Fingers turn this part, with up to 1 N·m, to set the length of a shoe stretcher. It must be fixed for good on the end of a steel sleeve, 12.015 mm across with a straight knurl, which reaches 6 mm past the part's front face and has an 8 mm threaded rod running through it. That front face bears on the floor of a 21 mm spot face, sunk up to 5 mm into a wooden block; behind, a handle's hub, 14.5 mm across and under 15 mm at 8 mm from its end, should enter the part as far as possible, since that adds travel. The edge of the shoe's back lies about 20 mm below the axis, and 30,000 are made a year.

A 33 mm rim clears the shoe's edge and asks 1 N·m / 33 mm = 30 N of each finger. It is 10 mm wide, with a diamond knurl for damp hands. I turn it from free-cutting steel bar and nickel-plate it.

In front, an 18 mm boss, 5.5 mm long, enters the spot face, so that the rim stays clear of the wood. The sleeve is pressed into a 12 mm bore, 0.015 mm tight before plating and 6 mm deep, with a small lead-in. The bore ends at a floor, which sets the depth of the press without a gauge.

From behind, a recess 16 mm across and 8 mm deep takes the handle's hub and gains 8 mm of travel. That leaves the floor 1.5 mm thick, with an 8.5 mm hole for the rod.

The model, in CadQuery:

```python
"""Wheel. The origin is the boss's face."""

import cadquery as cq

WHEEL_D = 33
WHEEL_W = 10
EDGE = 0.5
KNURL_TEETH, KNURL_ANGLE, KNURL_FLANK = 60, 30, 0.6
SLEEVE_D = 12
BOSS_D = 18
BOSS_L = 5.5
WHEEL_HOLE = 8.5
SEAT_L = 6
SEAT_LEAD = 0.3
RECESS_D, RECESS_DEPTH = 16, 8  # takes the handle's hub when the wheel is run right back
WHEEL_L = BOSS_L + WHEEL_W

wheel = (
    cq.Workplane("XY", origin=(0, 0, BOSS_L))
    .circle(WHEEL_D / 2)
    .extrude(WHEEL_W)
    .edges("%CIRCLE")
    .chamfer(EDGE)
)

for hand in (1, -1):  # diamond knurl
    groove = (
        cq.Workplane("XY")
        .box(KNURL_FLANK, KNURL_FLANK, 2 * WHEEL_W)
        .rotate((0, 0, 0), (0, 0, 1), 45)
        .rotate((0, 0, 0), (1, 0, 0), hand * KNURL_ANGLE)
        .val()
    )
    grooves = (
        cq.Workplane("XY", origin=(0, 0, WHEEL_L - WHEEL_W / 2))
        .polarArray(WHEEL_D / 2, 0, 360, KNURL_TEETH)
        .eachpoint(lambda loc: groove.moved(loc), useLocalCoordinates=True)
    )
    wheel = wheel.cut(grooves)

boss = cq.Workplane("XY").circle(BOSS_D / 2).extrude(BOSS_L)

result = (
    wheel.union(boss)
    .faces(">Z")
    .workplane()
    .cboreHole(WHEEL_HOLE, RECESS_D, RECESS_DEPTH)
    .faces("<Z")
    .workplane()
    .cskHole(SLEEVE_D, SLEEVE_D + 2 * SEAT_LEAD, 90, SEAT_L)
)
```
